At a desktop arm's elbow, the forearm tube passes above the hinge. Two halves grip the tube and reach down as a fork; this is the right-hand half, looking forward. Origin on the M4 elbow pin, x forward along the tube, z outward from the tubes' mid-plane.

- Forearm tube: 15 outside, axis at y 29.4, z 0. M3 × 16 screws join the halves at x 0, y 18.7 and 40.1, heads on this side.
- Upper arm's knuckle: radius 9, out to z 6.5, with bearings whose inner rings alone may be touched. Its sides are flats that taper from 9 to 7 mm off its centreline over 13 mm. From 10 mm off the pin the arm carries a round collar, 19.6 across, with a lug 9.6 wide that stands 15.7 off the centreline on the forearm's side.
- The upper arm swings from 41° to 146° below forward. It must be stopped at 37°, with 110 N on this half.
- A 3 mm spacer bears on the outer face round the pin at z 11.7; a plate turns at z 13.7.

200 a year.

One PETG print does three jobs: clamp, fork cheek and fold stop. It stands on its rear face, so that the half-round tube seat prints upright.

The half runs from z 0.3 to 11.7. The 0.3 leaves a gap between the halves, so that the screws squeeze the tube. A pocket up to z 7.3 clears the knuckle and leaves a 4.4 mm cheek.

On the cheek a coned boss, 7 across at its tip, rises to z 6.6. It leads the knuckle in and meets only the bearing's inner ring, with 0.1 of play.

The pocket's front wall is the heel. It lies parallel to the knuckle's flat at 37°, so they meet on a face and not an edge. The screw heads sink 3.7, clear of the turning plate.

The part in build123d (millimetres):

```python
"""Near elbow clamp."""

import math
from build123d import *

def polar(radius, angle):
    return Vector(radius * math.cos(math.radians(angle)), radius * math.sin(math.radians(angle)))


FOREARM = 188
FORE_DROP = 9  # the forearm tube passes over the elbow and falls to the wrist
TUBE_RISE = FOREARM * math.sin(math.radians(FORE_DROP))
PUSH = 0.2  # play round nuts and tenons
M3_HOLE = 3.4
M4_HOLE = 4.3
M3_HEAD_ROOM = 6.2
PIVOT_BEARING = (4, 13, 5)  # 624: bore, outside, width
AXLE_BEARING = (8, 22, 7)  # 608
BASE_BEARING = (20, 32, 7)  # 6804
PIVOT_W, AXLE_W, BASE_W = (sizes[2] for sizes in (PIVOT_BEARING, AXLE_BEARING, BASE_BEARING))
NUT = {2: (4, 1.6, 2.2), 3: (5.5, 2.4, 4), 4: (7, 3.2, 5), 8: (13, 6.8, 9.2)}  # across flats, height, height with nylon ring
SHORT_SPACER = (4.3, 8, 3)
TUBE_PIN_D = 3
TUBE_D = 15
CLAMP_GAP = 0.6
KNUCKLE_R = 9
FLANK = Vector(0, KNUCKLE_R), Vector(13, 7)  # from the knuckle into the collar
KNUCKLE_W = 2 * PIVOT_W + SHORT_SPACER[2]
CHEEK_IN, CHEEK_OUT = 7.3, 11.7
FORK_PLAY, FORK_BOSS_D = 0.1, 7  # coned bosses in the forks of elbow and wrist lead the knuckle in, and meet its inner rings only
CLAMP_REAR, CLAMP_FRONT, CLAMP_TOP, CLAMP_FLOOR = -15, 20, 45, 11.5
CLAMP_ROUND, CLAMP_SCREW_OFFSET, CLAMP_HEAD_Z, CLAMP_NUT_Z = 9, 10.7, 8, 3.4
FOLD_STOP = 46  # least angle between the upper arm and the line from elbow to wrist; that line rises 9 degrees from the tube, so the arm stops 37 below forward; at 26 the rod that drives the forearm would be at dead centre
HEEL_FROM, HEEL_TO, HEEL_ROOT = 0.4, 0.72, 3.5  # the part of the knuckle's flank that meets the heel
UP = (Align.CENTER, Align.CENTER, Align.MIN)


def fork_boss():
    """On a cheek's inner face, from z = 0 up."""
    height = CHEEK_IN - KNUCKLE_W / 2 - FORK_PLAY
    with BuildPart(mode=Mode.PRIVATE) as boss:
        Cone(FORK_BOSS_D / 2 + 1.5 * height, FORK_BOSS_D / 2, height, align=UP)
    return boss.part


def nut_section(size, turn=0):
    with BuildSketch(mode=Mode.PRIVATE) as section:
        RegularPolygon((NUT[size][0] + PUSH) / 2, 6, major_radius=False, rotation=turn)
    return section.sketch


def nut_pocket(size, depth, turn=0):
    """Room that keeps a nut from turning, from z = 0 down."""
    with BuildPart(mode=Mode.PRIVATE) as room:
        extrude(nut_section(size, turn), amount=-depth)
    return room.part


with_nuts = False

screws = [(0, TUBE_RISE + k * CLAMP_SCREW_OFFSET) for k in (-1, 1)]
heel = [(FLANK[0] + (FLANK[1] - FLANK[0]) * part).rotate(Axis.Z, FORE_DROP - FOLD_STOP) for part in (HEEL_FROM, HEEL_TO)]
with BuildPart() as half:
    with BuildSketch(Plane.XY.offset(CLAMP_GAP / 2)):
        Polygon(polar(KNUCKLE_R, -45), heel[1], (CLAMP_FRONT, 22), (CLAMP_FRONT, CLAMP_TOP), (CLAMP_REAR, CLAMP_TOP), (CLAMP_REAR, 4.5), polar(KNUCKLE_R, 225), align=None)
        Circle(KNUCKLE_R)
    extrude(amount=CHEEK_OUT - CLAMP_GAP / 2)
    fillet(half.edges().filter_by(Axis.X).group_by(Axis.Y)[-1].sort_by(Axis.Z)[-1], CLAMP_ROUND)
    with BuildSketch():  # room for the upper arm's knuckle, and the heel that it folds against
        Polygon((-CLAMP_FRONT, -CLAMP_FLOOR), (CLAMP_FRONT, -CLAMP_FLOOR), 2 * heel[1] - heel[0], heel[0], (HEEL_ROOT, CLAMP_FLOOR), (-CLAMP_FRONT, CLAMP_FLOOR), align=None)
    extrude(amount=CHEEK_IN, mode=Mode.SUBTRACT)
    with Locations(-Plane.XY.offset(CHEEK_IN)):
        add(fork_boss())
    with Locations((0, TUBE_RISE)):  # half seat of the 15 tube
        Cylinder(TUBE_D / 2, 3 * CLAMP_FRONT, rotation=(0, 90, 0), mode=Mode.SUBTRACT)
        if with_nuts:  # for the tube's pin
            Hole(TUBE_PIN_D / 2)
    Hole(M4_HOLE / 2)
    with Locations(*[(x, y, CHEEK_OUT) for x, y in screws]):
        if with_nuts:
            Hole(M3_HOLE / 2)
            add(nut_pocket(3, CHEEK_OUT - CLAMP_NUT_Z), mode=Mode.SUBTRACT)
        else:
            CounterBoreHole(M3_HOLE / 2, M3_HEAD_ROOM / 2, CHEEK_OUT - CLAMP_HEAD_Z)

result = half.part
```
